Design the upper corner cover that carries a robot's keypad: 1,200 a year. Another 1,200 corners need everything below except the keypad.

Origin: the centre of the corner's 60 mm arc, both outer sides positive; heights from the ground. The cover fills 213 to 272. A scanner looks past below, over a lower cover at about 176 that can be taken off first, and a bumper closes the top. The bumper has a recess 1.9 deep around each screw, 8.4 wide at the middle one and 9.6 at the others. Neighbouring panels begin 108 back along each side. Three M4 screws rise from below at (28, 28), (-98, 26) and (26, -98) into the frame at 291.

Each side has a lamp window, 42 x 22, centred 69 back at height 239. Its board's face lies 38 out from the origin, with screws at (-17, 17) and (9, -17) from the window's centre, right and up as seen from outside. Above it a sensor 11 wide looks out, 55 degrees downward; the lower edge of its face is at 268.5, 53 out from the origin. The stick-on keypad is 20 high, centred at 226, over 70 degrees of the arc; its lead leaves from the middle. The cover must come off with the deck in place.

Both kinds of corner can come from one mould, 2,400 a year, if the keypad needs only a hole. So I mould the cover in PC-ABS and drill 14 mm through the middle of the arc for the lead. The keypad hides the hole.

The cover is a cup, open at the top, where the bumper closes it. Its wall goes from 3 mm at the bottom to 2.5 at the top, with half a degree of draft outside and one degree inside. A deep well in a post takes the middle screw's head up to 2.5 mm under the bumper. The other two heads pass holes in the floor and seat under tabs at the same height. So, once the lower cover is off, all three screws are driven from below and the deck can stay on. An 8 mm spigot around each screw stands 1.5 mm into the bumper's recess.

Over each lamp the face slopes in by 16 mm across its top 20, which opens the sensor's view down past the cover. Bosses behind the windows hold the lamp boards. An inner slide in each arm forms window, bosses and the room under the slope.

CAD program (build123d, mm):

```python
"""Keypad corner."""

import functools
import math
from build123d import *

LENGTH = 800
CORNER_R = 60
CORNER_ARM = 108
SEAM = 0.8
SOFFIT = 213
GUARD_LOW = 272
WALL = 3
DRAFT = 1
THIN_WALL = 2.5
ROOT_R = 1.5
LEAST_DRAFT = 0.5
SHUT_OFF = 4  # the lean of edges along which a mould's halves meet
SCOOP_LOW, SCOOP_DEEP, SCOOP_END = 252, 16, -14
LAMP_ALONG = -69
LAMP_Z = 239
LAMP_W = 42
LAMP_H = 22
LAMP_R = 5
LAMP_BOARD_FACE = 38
LAMP_HOLES, SENSOR_AT = [(-17, 17), (9, -17)], (0, 17)
SENSOR_W = 11
SENSOR_EDGE = (12.5, 15)
CORNER_SOFFIT, CORNER_FLANGE, CORNER_SCREWS = -32, 16, [(-98, 26), (28, 28), (26, -98)]
CORNER_POST = CORNER_SCREWS[1:2]
CORNER_SPIGOT = (8, 1.5)
CORNER_HOLE = 5
CORNER_WELL = 9
CORNER_SEAT = GUARD_LOW - THIN_WALL  # screws 25 long end at 294.5, which is 0.5 under the deck
KEYPAD_Z = 226
KEYPAD_HOLE = 14
CUT = Mode.SUBTRACT
X, Y, Z = Vector(1, 0, 0), Vector(0, 1, 0), Vector(0, 0, 1)


def sin(degrees):
    return math.sin(math.radians(degrees))


def tan(degrees):
    return math.tan(math.radians(degrees))


def at(point, z_dir=Z, x_dir=None):
    """A place whose own z points along z_dir."""
    z_dir = Vector(z_dir).normalized()
    x_dir = Vector(x_dir) if x_dir else Y if abs(z_dir.X) > 0.9 else X
    return Location(Plane(point, x_dir - z_dir * x_dir.dot(z_dir), z_dir))


def span(size, middle=0):
    return middle - size / 2, middle + size / 2


def outline(corners, plane=Plane.XY):
    """A sketch through corners (u, v), or (u, v, radius) where they are rounded."""
    with BuildSketch(plane) as sketch:
        twice_area = sum(a[0] * b[1] - a[1] * b[0] for a, b in zip(corners, corners[1:] + corners[:1]))
        Polygon(*[c[:2] for c in (corners if twice_area > 0 else corners[::-1])], align=None)
        for u, v, radius in (c for c in corners if len(c) > 2 and c[2]):
            fillet(sketch.vertices().sort_by_distance((u, v, 0))[0], radius)
    return sketch.sketch


def slab(corners, levels, plane=Plane.XY, mode=Mode.ADD):
    """An outline extruded between two levels over its plane."""
    extrude(outline(corners, plane.offset(min(levels))), max(levels) - min(levels), dir=plane.z_dir, mode=mode)


def blocks(points, size, levels, radius=0, plane=Plane.XY, mode=Mode.ADD):
    with BuildSketch(plane.offset(min(levels))) as sketch:
        with Locations(*points):
            RectangleRounded(*size, radius) if radius else Rectangle(*size)
    extrude(sketch.sketch, max(levels) - min(levels), dir=plane.z_dir, mode=mode)


def block(us, vs, levels, radius=0, plane=Plane.XY, mode=Mode.ADD):
    blocks([(sum(us) / 2, sum(vs) / 2)], (abs(us[1] - us[0]), abs(vs[1] - vs[0])), levels, radius, plane, mode)


def pins(points, d, levels, plane=Plane.XY, mode=Mode.ADD):
    with Locations(*[plane.location * Pos(u, v, sum(levels) / 2) for u, v in points]):
        Cylinder(d / 2, abs(levels[1] - levels[0]), mode=mode)


def holes(points, d, levels, plane=Plane.XY):
    pins(points, d, levels, plane, CUT)


def facets(faces, grow=0, mirrored=None):
    """The convex body behind planes (point, outward normal), each moved out by grow; mirrored repeats them across x or y."""
    flip = lambda v: tuple(-c if axis == mirrored else c for c, axis in zip(v, "xyz"))
    faces = faces + [(flip(p), flip(n)) for p, n in faces if flip(n) != tuple(n)]
    with BuildPart() as body:
        Box(2 * LENGTH, 2 * LENGTH, 2 * LENGTH)
        for point, normal in faces:
            split(bisect_by=Plane(point, z_dir=normal).offset(grow), keep=Keep.BOTTOM)
    return body.part


def drafted(normal, pull):
    """The normal of a face along a mould's pull, leaned by the draft."""
    return tuple(Vector(normal).normalized() + pull * sin(DRAFT))


def cones(points, d, root, tip, plane=Plane.XY, draft=LEAST_DRAFT, mode=Mode.ADD):
    """Moulded bosses or cored holes, d across at the level root."""
    with Locations(*[plane.location * at((u, v, root), Z * (tip - root)) for u, v in points]):
        Cone(d / 2, d / 2 - abs(tip - root) * tan(draft), abs(tip - root), align=(Align.CENTER, Align.CENTER, Align.MIN), mode=mode)


LAMP_PLANES = [Plane((LAMP_ALONG, 0, LAMP_Z), -X, Y), Plane((0, LAMP_ALONG, LAMP_Z), Y, X)]
DIAGONAL = Plane((0, 0, 0), (-1, 1, 0), (1, 1, 0))
ARMS = [(X, Y), (Y, X)]  # the way out through each arm's face, and the way along it to the arc


def round_the_corner(section, arm):
    """A section of (radius, z) run along both arms and round the arc."""
    with BuildPart() as run:
        revolve(outline(section, Plane.XZ), Axis.Z, 90)
        slab(section, (0, arm), Plane.XZ)
        slab(section, (-arm, 0), Plane.YZ)
    return run.part


def corner_face(z):
    return CORNER_R - (GUARD_LOW - z) * tan(LEAST_DRAFT)


def scoop_end(along):
    return along * SCOOP_END + Z * GUARD_LOW, along - Z * tan(SHUT_OFF)


def scoop(out, along, wall):
    """The slope over a lamp, along which the proximity sensor looks down."""
    end = (along * (SCOOP_END + THIN_WALL) + Z * GUARD_LOW, drafted(along, Z)) if wall else scoop_end(along)
    inward = -(out * (GUARD_LOW - SCOOP_LOW) + Z * SCOOP_DEEP).normalized()
    return facets([(out * corner_face(SCOOP_LOW) + Z * SCOOP_LOW + inward * wall, inward), end])


def corner_body(arm):
    with BuildPart() as body:
        add(round_the_corner([(0, SOFFIT), (corner_face(SOFFIT), SOFFIT), (CORNER_R, GUARD_LOW), (0, GUARD_LOW)], arm))
        block((-arm, 0), (-arm, 0), (SOFFIT, SOFFIT + THIN_WALL))
        for out, along in ARMS:
            add(scoop(out, along, 0), mode=CUT)
    return body.part


def screw_wells():
    with BuildPart() as wells:
        cones(CORNER_SCREWS, CORNER_WELL, SOFFIT, CORNER_SEAT)
        pins(CORNER_SCREWS, CORNER_HOLE, (CORNER_SEAT, GUARD_LOW + CORNER_SPIGOT[1]))
    return wells.part


@functools.cache
def corner_shell():
    """A cup that the guard closes. In each arm an inner slide forms the room under the scoop, the lamp's window and its bosses."""
    arm, floor = CORNER_ARM - SEAM, SOFFIT + WALL
    with BuildPart() as room:
        add(round_the_corner([(0, SOFFIT + THIN_WALL), (corner_face(floor) - WALL, floor, ROOT_R), (CORNER_R - THIN_WALL, GUARD_LOW), (0, GUARD_LOW)], arm + 5))
        for out, along in ARMS:
            add(scoop(out, along, WALL), mode=CUT)
        tab = [(-arm - 6, CORNER_FLANGE + 2), (17 - arm, CORNER_FLANGE + 2, 5), (22 - arm, CORNER_R), (-arm - 6, CORNER_R)]
        for corners in (tab, [(c[1], c[0], *c[2:]) for c in tab]):  # two tabs and a post take the screws that go up into the top frame
            slab(corners, (CORNER_SEAT, GUARD_LOW), mode=CUT)
    with BuildPart() as shell:
        add(corner_body(arm))
        add(room.part, mode=CUT)
        block((-2 * arm, CORNER_SOFFIT), (-2 * arm, CORNER_SOFFIT), (SOFFIT, floor), 8, mode=CUT)
        cones(CORNER_POST, CORNER_WELL + 4, SOFFIT, GUARD_LOW)
        cones(CORNER_SCREWS, CORNER_SPIGOT[0], GUARD_LOW, GUARD_LOW + CORNER_SPIGOT[1])
        add(screw_wells(), mode=CUT)
        for lamp in LAMP_PLANES:
            cones(LAMP_HOLES, 6.4, CORNER_R - 1, LAMP_BOARD_FACE, lamp)
            cones(LAMP_HOLES, 2.4, LAMP_BOARD_FACE, LAMP_BOARD_FACE + 10, lamp, mode=CUT)
            block(span(LAMP_W), span(LAMP_H), (CORNER_R - 5, CORNER_R + 1), LAMP_R, lamp, CUT)
            block(span(SENSOR_W + 1), (SENSOR_AT[1] + SENSOR_EDGE[0] - 0.5, GUARD_LOW - LAMP_Z), (0, CORNER_R), plane=lamp, mode=CUT)  # the sensor's way out under the guard
        for out, along in ARMS:
            add(scoop(out, along, 0), mode=CUT)
            split(bisect_by=Plane(out * CORNER_R - along * arm, z_dir=along + out * tan(LEAST_DRAFT)))
    return shell.part


with BuildPart() as cover:
    add(corner_shell())
    holes([(0, KEYPAD_Z)], KEYPAD_HOLE, (CORNER_R - 8, CORNER_R + 1), DIAGONAL)

result = cover.part
```
